This piece carries a robot hand's thumb in front of its palm frame. Datum: the frame's seat face, under the thumb's pivot; u runs toward the thumb's tip, v across it, away from the wrist, h outward (mm).

- Thumb module: flat root face at u −34.5. M2 threads at (v, h) −4.5, 14.8; −5.7, 21.5; −14.1, 24.9. Holes for 2 mm dowels, 3.5 deep, at −5.1, 18.2 and −16.6, 21.8. Past that face it stays above h 4.9.
- Its leads leave the root face near v −15, h 10 to 20, and pass back through the frame with their plugs, 6 mm wide.
- Front cover, 5 high: its edge runs through (u, v) −39.6, −7.2; −29, −2.2; −11.7, −2.2; −11.7, −17.5, where the frame ends. A 6.5 high wrist lug adjoins it.
- Wrist flange: wherever 0.63u + 0.78v < −40.5.

The frame will be drilled to your pattern. Load: 12 N any way at the tip, u 99, h 20. Dry rooms; 100 a year.

The thumb's long lever decides the shape. A short foot at the root would put the screws close together, so I run a sole under the module as far as u −12. It is 4.7 mm thick, which leaves 0.2 mm under the module. Two M3 screws from behind enter it at u −15, and one M3 passes through the body from the front at u −37.5. A pull of 12 N at the tip, tilting the bracket about its rear edge near u −42, puts 12 × 141 / 27 = 63 N on the sole's pair together. Two dowels in each joint face take the shear.

The body rises to 29.5 mm, enough to cover the highest M2 head, and steps over cover and lug, 0.2 mm clear of the lug. A slot 6.4 mm wide and 20 mm high lets the plugs through.

I mill it from 7075, for stiffness at low weight. The screw holes in the slanted root face need their own set-up on an angle plate, and its dowel holes a jig.

CAD program (CadQuery, mm):

```python
"""Thumb bracket. A wedge in front of the palm, on a long sole with three screws and two dowels. The thumb's base module stands on its slanted face, and the leads pass through it.

Drawn in the hand's frame: the origin is the centre of the wrist flange's outer face, Z runs toward the fingers, Y toward the back of the hand
and X toward the thumb's side. The brief's datum lies at (32.6, -12, 55.5); h runs along -Y, and u at 39 degrees from X toward Z."""

import math
import cadquery as cq

THUMB_SEAT, THUMB_LEAN, THUMB_ROLL = (32.6, -32, 55.5), 51, 10
CORNER_R = 1.6
SNUG = 0.02
BASE_X = (-34.5, 10)
ROOT_SCREWS = [(-4.3, 5.35, 4), (2.5, 5.35, 4), (7.3, 13, 5.4)]  # place, and grip in the thumb's bracket
ROOT_DOWELS = [(-0.9, 5.35), (4.6, 16)]
PALM_FOOT = 25
PALM_WAIST = 21
CUT_AWAY = -17.5  # the palm's slanted edge, across from the thumb's knuckle
FLANGE_H = 15
LUG_Y = (-18.5, -12)
LUG_END = 6.3
BRACKET_FRONT, BRACKET_BACK, BRACKET_TOP, BRACKET_FOOT = -41.5, -40.5, -1, 16.1
BRACKET_SCREW, BRACKET_HOLE = (-37.5, -9.4), (-36, -19)  # along and across the thumb's base
BRACKET_DOWELS = [(-42.3, -13.6), (-25.5, -5.5)]
SOLE_TOP, SOLE_KNEE, SOLE_END, SOLE_GAP = -2.5, -29, -12, 0.3  # the bracket's sole, which lies behind the thumb's base
SOLE_T = 4.7
SOLE_SCREWS = [(-15, -5.5), (-15, -12.4)]
TUNNEL, TUNNEL_R, TUNNEL_END, PLUG_SLOT = (-37.3, -15.3), 3.2, -32, (-27, -12)
METRIC = {1.6: (0.35, 1.8, 3, 1.6, 1.5), 2: (0.4, 2.2, 3.8, 2, 1.5), 2.5: (0.45, 2.7, 4.5, 2.5, 2), 3: (0.5, 3.4, 5.5, 3, 2.5)}
DOWEL_D = 2
SOLE_Y = LUG_Y[1]
UPRIGHT = cq.Location(cq.Plane((0, 0, 0), (0, 0, 1), (1, 0, 0)))
SEAT = (
    cq.Location(THUMB_SEAT)
    * cq.Location((0, 0, 0), (0, 1, 0), THUMB_LEAN)
    * cq.Location((0, 0, 0), (0, 0, 1), THUMB_ROLL - 90)
    * UPRIGHT
)
BASE = SEAT * cq.Location(cq.Plane.named("XZ"))


def polar(radius, angle):
    return radius * math.cos(math.radians(angle)), radius * math.sin(math.radians(angle))


def by_thumb(along, across):
    """A place in the palm's plane, measured from the thumb's knuckle."""
    c, s = polar(1, 90 - THUMB_LEAN)
    return THUMB_SEAT[0] + along * c - across * s, THUMB_SEAT[2] + along * s + across * c


def front(y):
    """The palm's plane at depth y, facing the palm side."""
    return cq.Workplane("XZ", origin=(0, y, 0))


def corners(body, *places):
    """The edges along Y at these places in the palm's plane."""
    edges = body.edges("|Y")
    return body.newObject([edges.edges(cq.selectors.NearestToPointSelector((x, SOLE_Y, z))).val() for x, z in places])


def on_root(y, z):
    """A workplane on the base module's root face, facing out."""
    place = BASE * cq.Location((BASE_X[0], y, z)) * cq.Location((0, 0, 0), (0, 1, 0), -90)
    return cq.Workplane(cq.Plane(place))


def cut_away(x):
    """The point at x on the palm's slanted edge behind the thumb."""
    x0, z0 = by_thumb(0, CUT_AWAY)
    return x, z0 + (x - x0) / math.tan(math.radians(THUMB_LEAN))


def plug_slot(depth):
    """The thumb's plugs pass here."""
    (x0, z0), (x1, z1) = by_thumb(*TUNNEL), by_thumb(*PLUG_SLOT)
    length = math.hypot(x1 - x0, z1 - z0) + 2 * TUNNEL_R
    angle = math.degrees(math.atan2(z1 - z0, x1 - x0))
    return front(SOLE_Y).center((x0 + x1) / 2, (z0 + z1) / 2).slot2D(length, 2 * TUNNEL_R, angle).extrude(depth)


def sole_edge():
    """The edge of the thumb bracket's sole, from the flange's lug to the palm's slanted edge."""
    return [(LUG_END + SOLE_GAP, PALM_FOOT), by_thumb(SOLE_KNEE, SOLE_TOP), by_thumb(SOLE_END, SOLE_TOP), by_thumb(SOLE_END, CUT_AWAY)]


root, edge, seam = BASE_X[0], LUG_END + SOLE_GAP, sole_edge()
tip = by_thumb(BRACKET_BACK, BRACKET_TOP)
knee = (edge, tip[1] - (edge - tip[0]) * math.tan(math.radians(THUMB_LEAN)))
toe = by_thumb(root, -21)

bracket = (
    front(SOLE_Y)
    .polyline([(edge, BRACKET_FOOT), (toe[0], BRACKET_FOOT), toe, by_thumb(root, BRACKET_TOP), tip, knee])
    .close()
    .extrude(SOLE_Y - BRACKET_FRONT)
)
bracket = corners(bracket, knee).fillet(3.1)

# it steps over the cover and the lug
step = (
    front(SOLE_Y)
    .polyline([(0, 0), (edge, 0), *seam[:2], (0, seam[1][1])])
    .close()
    .extrude(SOLE_Y - LUG_Y[0] + 0.2)
)
bracket = bracket.cut(step)

sole = (
    front(SOLE_Y)
    .polyline([(edge, FLANGE_H + SOLE_GAP), (PALM_WAIST, FLANGE_H + SOLE_GAP), cut_away(PALM_WAIST), *reversed(seam)])
    .close()
    .extrude(SOLE_T)
)
sole = corners(sole, *seam[1:3]).fillet(CORNER_R)
sole = corners(sole, cut_away(PALM_WAIST)).fillet(3.1)
bracket = bracket.union(sole).cut(plug_slot(SOLE_Y - TUNNEL_END))

dowels = front(SOLE_Y).pushPoints([by_thumb(*at) for at in BRACKET_DOWELS]).circle((DOWEL_D + SNUG) / 2).extrude(3.5)
screws = front(SOLE_Y).pushPoints([by_thumb(*at) for at in SOLE_SCREWS]).circle(3 / 2).extrude(SOLE_T)
bracket = bracket.cut(dowels).cut(screws)

screw = front(BRACKET_FRONT).pushPoints([by_thumb(*BRACKET_SCREW)]).circle(METRIC[3][1] / 2).extrude(BRACKET_FRONT - SOLE_Y)
hole = front(BRACKET_FRONT).pushPoints([by_thumb(*BRACKET_HOLE)]).circle(DOWEL_D / 2).extrude(-6)  # a tooling hole
bracket = bracket.cut(screw).cut(hole)

for y, z, grip in ROOT_SCREWS:
    bracket = bracket.cut(on_root(y, z).circle(METRIC[2][1] / 2).extrude(grip))
    bracket = bracket.cut(on_root(y, z).workplane(offset=grip).circle((METRIC[2][2] + 0.2) / 2).extrude(14 - grip))
for y, z in ROOT_DOWELS:
    bracket = bracket.cut(on_root(y, z).circle(DOWEL_D / 2).extrude(3.5))

result = bracket
```
